An air-cooled condenser has four rows of tubes, one behind another, and gives off 4.4 kW to air drawn through by a fan. Design the finned body of one row, preferably the same for all four.
- Tubes: eleven per row, 9.52 mm copper, pitch 25.4 mm, expanded into place after lacing.
- Heights from the coil's centre: first row -120.65 to +133.35 mm; second row +120.65 to -133.35 mm; then alternating. Rows are 22.0 mm apart.
- End plates 267.4 mm apart inside; roof and floor of the air duct 300.4 mm apart.
- Air side: at least 1.7 m² per row.
- Air arrives through a fine filter web.
- Tubes reach about 80 °C.
- 8,000 a year.

Air is the poor side of this exchanger, so I need surface. Thin aluminium fins give it cheaply: 0.15 mm 3003-H14, stamped with collars, 168 to a pack at 1.6 mm pitch. Each fin is 21.7 x 300 mm with eleven holes. Two sides less the holes, times 168, give 1.9 m², over the 1.7 m² asked. The gap of 1.45 mm between fins would clog in raw workshop air, but here a filter comes first.

The collars do two jobs. They space the fins, and they give the expanded tube a long band of metal to grip, which is the path for the heat. Their bore is 9.75 mm, 0.23 mm over the tube, because a bore of the tube's own 9.52 mm would leave no clearance for lacing it through 168 fins. Expansion then closes that gap and makes the grip. The tubes are laced through the end plates too, so I ask their designer for holes of the same 9.75 mm.

The hole pattern is 6.35 mm off centre in the fin's height. Turned over, the same pack puts its tubes half a pitch away from those of its neighbour. So one fin die serves all four rows, and the air meets staggered tubes. Between neighbouring packs 0.3 mm remains, enough to slide them together.

CAD program (CadQuery, mm):

```python
"""Fin pack, as it stands in the first row: y is the height from the coil's centre, and the tubes run along z from the first fin at z = 0."""

import cadquery as cq

FINS, FIN_PITCH, FIN_T, FIN_SIZE = 168, 1.6, 0.15, (21.7, 300)
TUBE_D = 9.52
COLLAR_BORE = TUBE_D + 0.23  # room for lacing; expanding the tube closes it
TUBE_PITCH = 25.4
ROW_TUBES = 11
COIL_HALF = ((FINS - 1) * FIN_PITCH + FIN_T) / 2

FIN_HOLES = [(0, (k - (ROW_TUBES - 1.5) / 2) * TUBE_PITCH) for k in range(ROW_TUBES)]


def rods(points, d, length):
    return cq.Workplane("XY").pushPoints(points).circle(d / 2).extrude(length)


fins = (
    cq.Workplane("YZ", origin=(0, 0, COIL_HALF))
    .rarray(1, FIN_PITCH, 1, FINS)
    .box(FIN_SIZE[1], FIN_T, FIN_SIZE[0])
)

pack = (
    fins
    .union(rods(FIN_HOLES, COLLAR_BORE + 2 * FIN_T, 2 * COIL_HALF))  # collars
    .cut(rods(FIN_HOLES, COLLAR_BORE, 2 * COIL_HALF))
)

result = pack
```
